Four backup cells and a small circuit board ride on the rear panel of a robot's base and come out with it when a dealer changes cells. This bracket carries them. 600 a year.

Measure x forward from the panel's inner face, y from the base's centre line, z from the table. The panel has two holes for M4 screws, put in from outside, at y 37.5, z 89 and 106. The base's side wall is at y 52, its floor at z 10 and its ceiling at z 117; a motor begins 94 ahead of the panel. A socket's screws and nuts stick inward at y 41.5, up to z 56.

The cell holder is 57 long, 63 high and 12.5 deep, with M3 screws at x 50, z 23.9 and 70.1. The board is 66 × 28, with M3 screws at x 17 and 75, z 97, and needs 6 of air behind it. Everything weighs about 0.1 kg. Both must face the middle of the base.

The load is tiny; what matters is keeping cells and board flat against the side wall, out of the way of the cables. I use 2 mm DC01 sheet, laser-cut with one bend and zinc plated.

The main plate stands with its outer face at y 49. That leaves 3 to the wall for the pressed-in nuts behind it. It is 82 long and runs from z 14 to 113, which holds the cell holder with the board above it and clears floor, ceiling and motor.

A foot, 19 wide, is bent over onto the panel. It exists only from z 82 upward, well above the socket's screws. Below it the plate starts 8 ahead of the panel, so that the bend stands clear of the rest.

The sheet is too thin for good threads. It gets two M4 nuts in the foot, two M3 nuts for the cells and two 6 mm posts for the board, all pressed in.

The model, in build123d:

```python
"""Battery bracket. A plate along the side wall, with a foot on the rear panel. Origin: the outside corner of the bend, level with the table.

x and z count as in the brief; y 0 here is the brief's y 49.
"""

from build123d import *

SHEET, BEND_R = 2, 2
CLINCH = {3: (4.2, 6.3, 1.5), 4: (5.4, 7.9, 2)}  # self-clinching nuts: hole in the sheet; body across, high
BASE_L = 185
BASE_FRONT = 61
BASE_REAR = BASE_FRONT - BASE_L
BATTERY_Y, BATTERY_L, BATTERY_Z, BATTERY_FOOT, BATTERY_FOOT_Z = 49, 82, (14, 113), 19, 82
BATTERY_SCREWS = [(37.5, z) for z in (89, 106)]
CELL_PITCH = 15.4
CELL_AT = (-74, 47)
BOARD_AT = (-78, 97)
BOARD_HOLES = 58
DOWN = (Align.CENTER, Align.CENTER, Align.MAX)


def sunk(diameter, depth):
    Cylinder(diameter / 2, depth, align=DOWN, mode=Mode.SUBTRACT)


CELL_SCREWS = [(CELL_AT[0], CELL_AT[1] + side * CELL_PITCH * 1.5) for side in (-1, 1)]
BOARD_SCREWS = [(BOARD_AT[0] + side * BOARD_HOLES / 2, BOARD_AT[1]) for side in (-1, 1)]
BATTERY_NECK = 8  # the foot's bend stands clear of the plate

low, high = BATTERY_Z
with BuildPart() as bracket:
    with BuildSketch(Plane.XY.offset(BATTERY_FOOT_Z)) as angle:
        Polygon((0, 0), (0, -BATTERY_FOOT), (SHEET, -BATTERY_FOOT), (SHEET, -SHEET), (BATTERY_NECK, -SHEET), (BATTERY_NECK, 0), align=None)
        fillet(angle.vertices().sort_by_distance((SHEET, -SHEET, 0))[0], BEND_R)
        fillet(angle.vertices().sort_by_distance((0, 0, 0))[0], BEND_R + SHEET)
    extrude(amount=high - BATTERY_FOOT_Z)
    with Locations((BATTERY_NECK, 0, low)):
        Box(BATTERY_L - BATTERY_NECK, SHEET, high - low, align=(Align.MIN, Align.MAX, Align.MIN))
    with Locations(Plane.XZ.offset(SHEET)), Locations(*[(x - BASE_REAR, z) for x, z in CELL_SCREWS + BOARD_SCREWS]):
        sunk(CLINCH[3][0], SHEET)
    with Locations(Plane.YZ.offset(SHEET)), Locations(*[(y - BATTERY_Y, z) for y, z in BATTERY_SCREWS]):
        sunk(CLINCH[4][0], SHEET)

result = bracket.part
```
